The wearer of a mechanical hand bends its thumb with the end of his own, and this lever picks up that movement, dry, inside the pod. It hinges on a 4 mm pin at the end of another lever, which is 5 mm thick with an end radius of 5.5 mm, and must swing from 23° open to 108° closed. The other lever carries a ring too, 11.5 mm wide and centred 15.5 mm short of the pin, whose front stands 13.3 mm out on the closing side. The thumb, up to about 23 mm thick, lies on the left, with its middle some 20 mm from the other lever's middle plane. On the right a bronze rope pulley, 11 mm across and 3.6 mm wide, sits on the same pin, centred 8.9 mm from that plane. It has a lug 5 mm wide that reaches 13.5 mm out, and a rope knot 3.6 mm thick beside it. The hinge must bear 1.8 N m from the thumb. Thirty are made a year.

A ring on one side, a pulley on the other and a fork between them make a shape for powder-printed PA12. The two bush seats are reamed in line, because a skewed pair would bind.

The ring has a 24 mm bore, a 3 mm wall and a 7.8 mm band. It stands 22.6 mm beyond the hinge, so the thumb presses with 1.8 N m / 22.6 mm = 80 N. That force acts 20.5 mm to the side and twists the lever, so the ring runs into a broad gusset at the fork's root.

The fork is 6.9 mm wide inside. That takes the 5 mm lever, two bush flanges of 0.75 mm and 0.2 mm of play a side. Its floor is cut to the sweep of the other lever. The front of the other lever's ring sets two more sizes. A 9 mm band, 1.2 mm nearer the hinge, would strike it at about 106°, 2° short, and a left cheek as deep as the other lever's end, 11 mm, at about 107°. So the band is 7.8 mm wide, and the fork's front between hinge and ring stands back by 0.5 mm. At 108° that leaves 0.6 mm between the rings and 0.3 mm before the cheek.

The right cheek reaches out round the pulley, and the lug lies in a fitted pocket there. Torque goes straight from nylon to bronze, without a screw. A 4.2 mm hole beside the pocket takes the knot.

The model, in FreeCAD:

```python
"""Thumb tip lever. The tip pulley stands outside its far cheek, with its lug in a pocket."""

import FreeCAD as App
import Part
from FreeCAD import Vector
from math import acos, atan2, cos, hypot, radians, sin

X = Vector(1, 0, 0)
Y = Vector(0, 1, 0)
BUSH_FLANGE = 0.75
KNOT_WAY = 4.2
PULLEY_R = 7.5
PULLEY_W = 3.6
LUG_TURN = 30
LUG_W = 5
LUG_R = 13.5
ANCHOR_R = PULLEY_R + 0.2
DRUM_R, DRUM_DISC = 8, 4  # rope radius and width of a wheel at the other lever's root
DRUM_GROOVE = 1.6
MASTER_IDLER = (DRUM_R, 4.1, 4, 2.4)
TIP_PULLEY_R = 4.5
THUMB_TIP_OPEN = -20
THUMB_TIP_STOP = 108
LEVER_T = 5
LEVER_END_R = 5.5
LEVER_BUSH_D = 5.5
LEVER_PLAY = 0.2  # a side
HUB_X = LEVER_T / 2 + LEVER_PLAY  # from a lever's middle to the wheel beside it
CHEEK_X, WHEEL_X = HUB_X + BUSH_FLANGE, HUB_X + MASTER_IDLER[2] / 2  # to a cheek, and to the middle of an idler if it stood right beside the lever
THUMB_ROPE_X = {"base": HUB_X + DRUM_DISC - DRUM_GROOVE, "middle": WHEEL_X + DRUM_DISC + LEVER_PLAY}  # at its root the other lever bears a wheel and then an idler, away from the thumb; this lever's pulley stands in line with the idler
TIP_HALF = 7.5
TIP_ROOT = 4.5
THUMB_TIP_RING_AT = 22.6
THUMB_TIP_RING = (24, 3, 7.8, 6)  # bore, wall, band and pad; a wider band toward the hinge would strike the other lever's ring
RING_FRONT, RING_END, RING_CORNER = 13.3, 2.8, 3  # the rings stand back, so that they pass each other in a fist, and are thin between the fingers


def polygon(points):
    corners = [Vector(u, v, 0) for u, v in points]
    return Part.Face(Part.makePolygon(corners + corners[:1]))


def belt(*circles):
    """The outline of a belt round circles (u, v, radius), which are listed anticlockwise."""
    runs = []
    for (u, v, r), (s, t, q) in zip(circles, circles[1:] + circles[:1]):
        out = atan2(t - v, s - u) - acos((r - q) / hypot(s - u, t - v))
        runs.append((out, Vector(u + r * cos(out), v + r * sin(out), 0), Vector(s + q * cos(out), t + q * sin(out), 0)))
    edges = []
    for (u, v, r), (before, _, start), (out, leave, arrive) in zip(circles, runs[-1:] + runs[:-1], runs):
        half = before + (out - before) % radians(360) / 2
        middle = Vector(u + r * cos(half), v + r * sin(half), 0)
        edges += [Part.Arc(start, middle, leave).toShape(), Part.LineSegment(leave, arrive).toShape()]
    return Part.Face(Part.Wire(edges))


def turned(point, angle):
    a = radians(angle)
    return point[0] * cos(a) - point[1] * sin(a), point[0] * sin(a) + point[1] * cos(a)


def along_x(face, x0, x1):
    """Extrudes a sketch in y, z."""
    solid = face.extrude(Vector(0, 0, x1 - x0))
    solid.Placement = App.Placement(Vector(x0, 0, 0), App.Rotation(Vector(1, 1, 1), 120))
    return solid


def boss(start, way, d, length):
    return Part.makeCylinder(d / 2, length, Vector(*start), way)


def hole(start, way, d, depth, lead=0):
    tool = boss(start, way, d, depth)
    if lead:
        tool = tool.fuse(Part.makeCone(d / 2 + lead, d / 2, lead, Vector(*start), way))
    return tool


def swing_room(radius, first, last, gap=0):
    """What a link sweeps from its back shoulder at the first angle to its front face at the last, in y, z; it hangs down from the hinge."""
    points = [(0, 0), turned((45, 0), first), turned((45, 45), first), turned((0, 64), (first + last) / 2), turned((-radius - gap, 45), last), turned((-radius - gap, 0), last)]
    return polygon([(y, -z) for y, z in points])


def lug_pocket(x, radius=PULLEY_R):
    """The pocket that takes a pulley's lug; its mouth clears the lug's fillets."""
    half = LUG_W / 2 + 0.1
    right = [(half + 1.5, 0), (half + 1.5, radius + 0.6), (half, radius + 2.1), (half, LUG_R + 0.3)]
    outline = right + [(-u, v) for u, v in right[::-1]]
    return along_x(polygon([turned(p, -LUG_TURN) for p in outline]), x - PULLEY_W / 2 - 0.15, x + PULLEY_W / 2 + 0.15)


def ring_band(bore, wall, band, pad, root, back):
    """The band round the operator's finger, which lies along z on the -x side of a lever; its gusset runs straight from the closing side to the root."""
    r, corner = bore / 2 + wall, root - RING_CORNER
    x, y = -LEVER_T / 2 - pad - bore / 2, r - RING_FRONT
    rounds = [(x + wall - RING_END, y, r), (corner, RING_CORNER - RING_FRONT, RING_CORNER), (corner, back - RING_CORNER, RING_CORNER)]
    outer = belt(*rounds).extrude(Vector(0, 0, band))
    outer.translate(Vector(0, 0, -band / 2))
    ring = outer.cut(Part.makeCylinder(bore / 2, band, Vector(x, y, -band / 2)))
    rims = [e for e in ring.Edges if abs(e.CenterOfMass.z) > band / 4]
    return ring.makeFillet(0.7, rims)


def tip_fork(lug, ring, ring_at, far, first, last):
    """A tip lever's bar and ring, and the slot in which it straddles the base lever's end as it bends from first to last."""
    top = ring_at + ring[2] / 2
    front = 0.5 - LEVER_END_R  # the front stands back, clear of the other lever's ring
    outline = [(-TIP_HALF, 0), (far, 0), (far, 9), (0.5 - TIP_ROOT, top), (-TIP_HALF, top)]
    corners = [Vector(x, front, z) for x, z in outline]
    bar = Part.Face(Part.makePolygon(corners + corners[:1])).extrude(Y * (LEVER_END_R - front))
    hinge = boss((-TIP_HALF, 0, 0), X, 2 * LEVER_END_R + 0.4, TIP_HALF + far)
    band = ring_band(*ring, -TIP_ROOT, LEVER_END_R + 1).translated(Vector(0, 0, ring_at))
    fork = lug.fuse(bar).fuse(hinge).fuse(band).removeSplitter()
    fork = fork.cut(boss((-CHEEK_X, 0, 0), X, 2 * (LEVER_END_R + 0.5), 2 * CHEEK_X))
    fork = fork.cut(along_x(swing_room(LEVER_END_R, first, last, gap=0.5), -CHEEK_X, CHEEK_X))
    for side in (-1, 1):
        fork = fork.cut(hole((side * CHEEK_X, 0, 0), X * side, LEVER_BUSH_D, far, 0.3))
    return fork


x, travel, room = THUMB_ROPE_X["middle"], (THUMB_TIP_OPEN - 3, THUMB_TIP_STOP), TIP_PULLEY_R + 1.3
near, far = x - PULLEY_W / 2 - 0.15, x + PULLEY_W / 2 + 2.3
lug = along_x(belt((0, 0, LEVER_END_R), (*turned((0, LUG_R - 3.5), -LUG_TURN), 6.5)), CHEEK_X, far)
part = tip_fork(lug, THUMB_TIP_RING, THUMB_TIP_RING_AT, far, *travel)
part = part.cut(boss((near, 0, 0), X, 2 * room, far - near))
part = part.cut(along_x(swing_room(room, *travel), near, far))
part = part.cut(lug_pocket(x, TIP_PULLEY_R))
part = part.cut(hole((x, *turned((0, TIP_PULLEY_R + ANCHOR_R - PULLEY_R), -LUG_TURN)), X, KNOT_WAY, far))

result = part.removeSplitter()
Part.show(result)
```
